Back shell and backbone of a robot's forearm; 120 a year, indoors. Origin: elbow axis; x across, y to the back, z toward the shoulder. At most 100 mm wide.

- Elbow: plates at x 20.3 to 27 each side have 18.3 mm bores. One of them, on the side toward the body, has an angle sensor with a 6 mm D shaft. The same piece serves both arms.
- Piston eye, 22 mm long, on a 5 mm pin at y 31, z 18: 586 N, up to 21 N m.
- Front lid: meets at y -2, z -30 to -214; 2.9 mm screws at x ±25, z -46 and x ±27.5, z -183.
- Finger servo bed: rests at y 10.5; 2.9 mm screws at x ±27, z -120 and -152, and x ±36, z -78.
- Wrist: 14.9 mm tube at y -8. Its servo, 40.4 x 20, has its ears at z -199 and its output at x 10.1, y 10.4.
- Cuff: from z -214; screws at x ±19.5, y -12, z -290.
- Circuit board, 38 x 24, at y 14, z -42.5.
- Cables enter at the elbow.

The elbow's 21 N m has to pass from a narrow hinge into a thin, half-open shell. One PA12 powder print lets hinge, lever, shell and mounts flow into each other without joints.

Two cheeks, 8.7 mm thick, carry 18 mm trunnions. Both have a socket for the sensor's shaft, so the piece fits either arm. The piston's fork stands on the same 5 mm top plate and grips its pin in 5 mm holes. The wall is 2.5 mm, and the lid's opening would leave the moment to the corners. Two gussets, 6 mm thick, lead it past them into the side walls.

A 7 mm bulkhead at z -199 guides the wrist's tube in a 15.2 mm bore and holds the servo beside it, so the gears' distance is set in one piece. Two 7.5 mm posts run from there to the cuff's screws. Posts from the back wall take bed, board and lid. The cables pass through a 12 mm hole between the cheeks.

CAD program (CadQuery, mm):

```python
"""Forearm."""

import math
import cadquery as cq

UP, DOWN, FRONT, BACK = (0, 0, 1), (0, 0, -1), (0, -1, 0), (0, 1, 0)
FOREARM = 295  # elbow to the end of the cuff
WRIST_Y = -8
WALL = 2.5
LOWER_ARM = [(-302, -29, 29, -31, 27, 2.7, 2.7), (-255, -30, 30, -31, 29, 2.7, 2.7), (-214, -32.5, 32.5, -33, 32, 2.7, 2.8), (-165, -40, 40, -38, 39, 2.6, 2.7), (-105, -46, 46, -41, 43, 2.5, 2.6),
             (-66, -43, 43, -36, 41, 2.6, 2.7), (-40, -35, 35, -28, 35, 2.7, 2.7), (-16, -26, 26, -21, 28, 2.8, 2.8)]  # z from the elbow
PLAY = 0.3  # beside and round printed pieces that move
SNUG = 0.1  # of the wrist's tube in its thrust bearing
PILOT = {2.2: 1.7, 2.9: 2.3}
TAPPING_HEAD = {2.9: (5.5, 2.4)}
# the standard servo in the wrist
SERVO_LENGTH, SERVO_WIDTH, SERVO_EARS, SERVO_EAR_T = 40.4, 20, 54.5, 2.5
SERVO_PITCH_X, SERVO_PITCH_Y = 49.5, 10
SERVO_DOWN, SERVO_NEAR = 26.7, 10.1
SERVO_OUTLET = (2.3, 5.4)
SERVO_FIX, SERVO_FIX_L = 2.9, 9.5
TRUNNION_D, PANEL = 18, 2
INNER, OUTER = 20, 27  # half width of what hangs between two frame plates, and of the plates' outsides
PISTON_SLEEVE_D, PISTON_PIN = 22, 5
FORK_CHEEK = 4.7
ELBOW_LEVER = 36
ELBOW_LEVER_RISE = 30
BOARD_T = 1.6
BREAKOUT_HOLES = [(-15.5, 0), (15.5, 0)]
FOREARM_TOP, LID_TOP, LID_Y, CUFF_Z, BULKHEAD_Z, NOSE_T = -24, -30, -2, -214, -199, 5
GUSSET_T = 6
GUSSET = [(21, FOREARM_TOP), (21, -46), (35.5, -53.5), (44, -76), (44, FOREARM_TOP)]  # x and z; it braces each corner of the lid's opening
BED_Y = -3.5
BED_STEP = 7
BED_T = 7
FOREARM_BOARD = (0, 14, -42.5)
THRUST_BALL_BEARING_BORE = 15  # bore of the shaft washer
WRIST_M = 1.5
WRIST_TEETH = 15
WRIST_PINION = 13
WRIST_TUBE = THRUST_BALL_BEARING_BORE - SNUG
WRIST_SERVO_Y = WRIST_Y + math.sqrt((WRIST_M * (WRIST_TEETH + WRIST_PINION) / 2) ** 2 - (SERVO_LENGTH / 2 - SERVO_NEAR) ** 2)
FAR = 2000


def both(*spots):
    return [(s * x, y, z) for x, y, z in spots for s in (1, -1)]


# tapping screws: diameter, length, grip, way, spots
# the spots lie on the joint face, way points to the heads, grip is what they pass through
FOREARM_FIX = (2.9, 13, 4, BACK, both((25, LID_Y, -46), (27.5, LID_Y, -183)))
CUFF_FIX = (2.9, 13, 2.5, DOWN, both((19.5, -12, NOSE_T - FOREARM)))
BED_FIX = (2.9, 16, BED_T, FRONT, both((27, BED_Y + BED_STEP + BED_T, -120), (27, BED_Y + BED_STEP + BED_T, -152)))
RAIL_FIX = (2.9, 22, BED_STEP + BED_T, FRONT, both((36, BED_Y + BED_STEP + BED_T, -78)))
BOARD_FIX = (2.2, 6.5, BOARD_T, FRONT, [(FOREARM_BOARD[0] + x, FOREARM_BOARD[1], FOREARM_BOARD[2] - y) for x, y in BREAKOUT_HOLES])
EAR_FIX = (SERVO_FIX, SERVO_FIX_L, SERVO_EAR_T, DOWN,
           [(x * SERVO_PITCH_X / 2, WRIST_SERVO_Y + y * SERVO_PITCH_Y / 2, BULKHEAD_Z) for x in (-1, 1) for y in (-1, 1)])


def sin(degrees):
    return math.sin(math.radians(degrees))


def cos(degrees):
    return math.cos(math.radians(degrees))


def box(x, y, z):
    """A box between two values on each axis."""
    (x0, x1), (y0, y1), (z0, z1) = sorted(x), sorted(y), sorted(z)
    return cq.Workplane("XY").box(x1 - x0, y1 - y0, z1 - z0, centered=False).translate((x0, y0, z0)).val()


def rod(start, way, d, length):
    return cq.Solid.makeCylinder(d / 2, length, cq.Vector(start), cq.Vector(way))


def stub(start, way, d, length, lead=0.6):
    """A spigot with a lead-in chamfer at its end."""
    solid = cq.Workplane("XY").circle(d / 2).extrude(length).edges(">Z").chamfer(lead)
    return solid.val().moved(cq.Plane(start, normal=way).location)


def bore(start, way, d, length, lead=0.5):
    """A bore with a lead-in chamfer at its mouth."""
    outline = [(0, 0), (d / 2 + lead, 0), (d / 2, lead), (d / 2, length), (0, length)]
    solid = cq.Workplane("XZ").polyline(outline).close().revolve(360, (0, 0, 0), (0, 1, 0))
    return solid.val().moved(cq.Plane(start, normal=way).location)


def slab(plane, start, thick, corners):
    """A polygon drawn at an offset from a named plane and extruded along its normal."""
    return cq.Workplane(plane).workplane(offset=start).polyline(corners).close().extrude(thick).val()


def pad(x, y, z, radius):
    """A box with rounded upright edges."""
    return cq.Workplane(obj=box(x, y, z)).edges("|Z").fillet(radius).val()


def span(x=(-FAR, FAR), y=(-FAR, FAR), z=(-FAR, FAR)):
    return box(x, y, z)


def through(fix, reach=120):
    """Clearance holes and counterbores for the screws, in the piece under their heads."""
    d, _, grip, way, spots = fix
    way = cq.Vector(way)
    holes = []
    for spot in spots:
        p = cq.Vector(spot)
        holes += [rod(p - way, way, d + 0.4, grip + 2), rod(p + way * grip, way, TAPPING_HEAD[d][0] + 0.7, reach)]
    return holes


def pilots(fix):
    d, length, grip, way, spots = fix
    return [bore(p, cq.Vector(way) * -1, PILOT[d], length - grip + 1.5, 0.3) for p in spots]


def bosses(fix, d, length):
    """Bosses on the joint face: toward the heads, or with a negative length away from them."""
    *_, way, spots = fix
    return [rod(p, cq.Vector(way) * math.copysign(1, length), d, abs(length)) for p in spots]


def even(rows, count):
    """Rows at even steps, on curves that pass through the given ones and never overshoot them."""
    steps = [math.hypot(b[0] - a[0], max(abs(v - u) for u, v in zip(a[1:5], b[1:5]))) for a, b in zip(rows, rows[1:])]
    rates = [[(v - u) / h for u, v in zip(a, b)] for a, b, h in zip(rows, rows[1:], steps)]
    slopes = [rates[0], *([2 * p * q / (p + q) if p * q > 0 else 0 for p, q in zip(a, b)] for a, b in zip(rates, rates[1:])), rates[-1]]
    out = []
    for i in range(count):
        s, k = i * sum(steps) / (count - 1), 0
        while k < len(steps) - 1 and s > steps[k]:
            s, k = s - steps[k], k + 1
        t, h = s / steps[k], steps[k]
        out.append([(1 + 2 * t) * (1 - t) ** 2 * a + t * (1 - t) ** 2 * h * p + t * t * (3 - 2 * t) * b + t * t * (t - 1) * h * q
                    for a, b, p, q in zip(rows[k], rows[k + 1], slopes[k], slopes[k + 1])])
    return out


def ring(row, points, seam=180):
    """Points round one section, from the seam (degrees from the front)."""
    z, x0, x1, y0, y1, n_front, n_back = row
    middle, out = (y0 + y1) / 2, []
    for k in range(points):
        turn = seam + 360 * k / points
        c, s = cos(turn), sin(turn)
        n, depth = (n_front, middle - y0) if c > 0 else (n_back, y1 - middle)
        r = (abs(c) ** n + abs(s) ** n) ** (-1 / n)
        out.append(cq.Vector((x0 + x1) / 2 + (x1 - x0) / 2 * r * s, middle - depth * r * c, z))
    return out


def skin(rows, wall=0.0, sections=16, points=32):
    """A smooth solid lofted along z through the rows; with wall, the room inside it."""
    grid = [ring(row, points) for row in even(rows, sections)]
    if wall:
        def inward(i, k):
            along = grid[min(i + 1, sections - 1)][k] - grid[max(i - 1, 0)][k]
            return along.cross(grid[i][(k + 1) % points] - grid[i][k - 1]).normalized()

        grid = [[p + inward(i, k) * wall for k, p in enumerate(line)] for i, line in enumerate(grid)]
        for i in (0, -1):
            level = sum(p.z for p in grid[i]) / points
            grid[i] = [cq.Vector(p.x, p.y, level) for p in grid[i]]
    parameters = list(range(points + 1))
    return cq.Solid.makeLoft([cq.Wire.assembleEdges([cq.Edge.makeSpline(line, periodic=True, parameters=parameters)]) for line in grid])


def lower_arm_skin(wall=0.0):
    return skin(LOWER_ARM, wall, 14)


def pot_socket(place):
    """What a trunnion loses for a potentiometer at that place: room for the nut, and the D hole for the shaft."""
    flat = rod((0, 0, 7), UP, 6 + PLAY, 9).cut(box((1.5 + PLAY / 2, 4), (-4, 4), (8.4, 17)))
    return [s.moved(place) for s in (rod((0, 0, 0), UP, 12.6, 5.5), bore((0, 0, 5.4), UP, 6 + PLAY, 2), flat)]


def fork(eye, corners, cheek=FORK_CHEEK):
    """The two cheeks that take a piston's eye, across y; eye and corners are (x, z)."""
    gap = PISTON_SLEEVE_D / 2 + PLAY
    x, z = eye
    cheeks = [slab("XZ", -s * gap, -s * cheek, corners).fuse(rod((x, s * gap, z), (0, s, 0), 2 * PISTON_PIN + 6, cheek)) for s in (-1, 1)]
    return [c.cut(rod((x, -30, z), BACK, PISTON_PIN, 60)) for c in cheeks]


def twins(*solids):
    return [t for s in solids for t in (s, s.mirror("YZ"))]


ELBOW_POT = cq.Plane((OUTER + PANEL, 0, 0), xDir=(0, 0, 1), normal=(-1, 0, 0)).location
ELBOW_EYE = (ELBOW_LEVER * cos(ELBOW_LEVER_RISE), ELBOW_LEVER * sin(ELBOW_LEVER_RISE))  # y and z


def make_forearm():
    """Back shell with the elbow fork, the wrist bulkhead and two posts for the cuff. Two gussets lead the elbow's moment from the top plate into the walls."""
    eye_y, eye_z = ELBOW_EYE
    gap = PISTON_SLEEVE_D / 2 + PLAY
    inside = [
        span(z=(LID_TOP + 1, 0)),
        *bosses(FOREARM_FIX, 9.5, 50),
        *bosses(BED_FIX, 8, -40),
        *bosses(RAIL_FIX, 7.5, -40),
        *bosses(BOARD_FIX, 6, -40),
        box((-50, 50), (LID_Y, 50), (BULKHEAD_Z, BULKHEAD_Z + 7)),
        *twins(slab("XZ", -LID_Y, -GUSSET_T, GUSSET)),
    ]
    shell = lower_arm_skin().intersect(span(z=(CUFF_Z, FOREARM_TOP)))
    shell = shell.cut(lower_arm_skin(WALL).cut(*inside))
    shell = shell.cut(span(y=(-FAR, LID_Y), z=(-FAR, LID_TOP)))

    # wrist bulkhead and the posts for the cuff
    shell = shell.fuse(
        slab("XY", BULKHEAD_Z, 7, [(-28, 0), (-25, -17), (-12, -23), (12, -23), (25, -17), (28, 0)]),
        *bosses(CUFF_FIX, 7.5, NOSE_T - FOREARM - BULKHEAD_Z - 1),
    )

    # elbow trunnions
    trunnions = []
    for s in (-1, 1):
        trunnions += [
            slab("YZ", s * gap, s * (INNER - gap), [(-13, 0), (-14, FOREARM_TOP - 2), (20, FOREARM_TOP - 2), (13, 0)]),
            rod((s * gap, 0, 0), (s, 0, 0), 26, INNER - gap),
            stub((s * INNER, 0, 0), (s, 0, 0), TRUNNION_D, OUTER - INNER - PLAY),
        ]
    shell = shell.fuse(*trunnions)

    # elbow fork
    corners = [(0, 10), (eye_y - 3, eye_z + 7), (eye_y + 7, eye_z - 3), (22, FOREARM_TOP - 2), (0, FOREARM_TOP - 2)]
    shell = shell.fuse(*[c.moved(cq.Location(cq.Vector(0, 0, 0), cq.Vector(0, 0, 1), 90)) for c in fork(ELBOW_EYE, corners)])

    # potentiometers, cable way and screws
    shell = shell.cut(
        *twins(*pot_socket(ELBOW_POT)),
        rod((0, -4, 0), DOWN, 12, 34),
        cq.Solid.makeCone(12 / 2, 19 / 2, 4.5, cq.Vector(0, -4, FOREARM_TOP - 1), cq.Vector(DOWN)),
        *through(FOREARM_FIX),
        *pilots(BED_FIX),
        *pilots(RAIL_FIX),
        *pilots(CUFF_FIX),
        *pilots(BOARD_FIX),
    )

    # the wrist servo's window, with the notch that lets the lead and its outlet through
    long, wide = SERVO_OUTLET
    half_x, half_y = SERVO_LENGTH / 2 + 0.25, SERVO_WIDTH / 2 + 0.25
    shell = shell.cut(
        box((-half_x, half_x), (WRIST_SERVO_Y - half_y, WRIST_SERVO_Y + half_y), (BULKHEAD_Z - 1, BULKHEAD_Z + 10)),
        pad((SERVO_LENGTH / 2 - 2, SERVO_LENGTH / 2 + long + PLAY), (WRIST_SERVO_Y - wide / 2 - PLAY, WRIST_SERVO_Y + wide / 2 + PLAY),
            (BULKHEAD_Z - 1, BULKHEAD_Z + SERVO_DOWN), 0.8),
    )
    shell = shell.cut(*pilots(EAR_FIX), bore((0, WRIST_Y, BULKHEAD_Z), UP, WRIST_TUBE + PLAY, 8))
    shell = shell.cut(pad((-SERVO_EARS / 2 - PLAY, SERVO_EARS / 2 + PLAY), [WRIST_SERVO_Y + s * (SERVO_WIDTH / 2 + PLAY) for s in (-1, 1)], (CUFF_Z, BULKHEAD_Z), 1.9))
    shell = shell.cut(box((-3.8, 3.8), (WRIST_Y, WRIST_SERVO_Y), (BULKHEAD_Z - 1, BULKHEAD_Z + 8)))  # the bore opens into the servo's window
    return cq.Workplane(obj=shell)


result = make_forearm()
```
